A drone's folding arms are each locked by an upright screw that one person tightens by hand, often in gloves. The screw needs a handle.

- The screw's head gives a flat seat 18 mm across. From it rises a drive end 9 mm in diameter, with two flats 6 mm apart, 3.8 mm high.
- An M4 button screw with a 7.6 mm head goes into the top of the drive end.
- Tightening takes 3 N m, at no more than 100 N from the fingers. Loosening takes four full turns.
- The handle may point any way when tight.
- Outdoors, in rain and dust.
- 360 a year, six for each aircraft.

At 100 N, 3 N m needs at least 30 mm of reach. The tip's centre is 34 mm from the screw, so the fingers push with 88 N.

A flat lever does all of this, so it is cut by laser from 4 mm stainless sheet, which needs no protection from rain. Tumbling takes the sharp edges off for the hand, and it is then blackened. It tapers from an 18 mm hub, the size of the screw's seat, to an 8 mm round tip.

The hole follows the drive end with 0.15 mm of play a side, so it is 6.3 mm across its flats. The button screw's 7.6 mm head therefore overlaps the metal at both flats. The lever is 0.2 mm thicker than the drive end is high, so that head clamps it down instead of bottoming on the drive end.

The part in OpenSCAD (millimetres):

```openscad
// Lock lever.

$fn = 96;

play = 0.15;  // a side, in a laser-cut hole
drive_d = 9;
drive_flats = 6;
lever_l = 34;
lever_t = 4;
lever_hub_d = 18;
lever_tip_d = 8;

module drive_hole() {
    intersection() {
        circle(d = drive_d + 2 * play);
        square([2 * drive_d, drive_flats + 2 * play], center = true);
    }
}

module lever() {
    linear_extrude(lever_t)
        difference() {
            hull() {
                circle(d = lever_hub_d);
                translate([lever_l, 0])
                    circle(d = lever_tip_d);
            }
            drive_hole();
        }
}

lever();
```
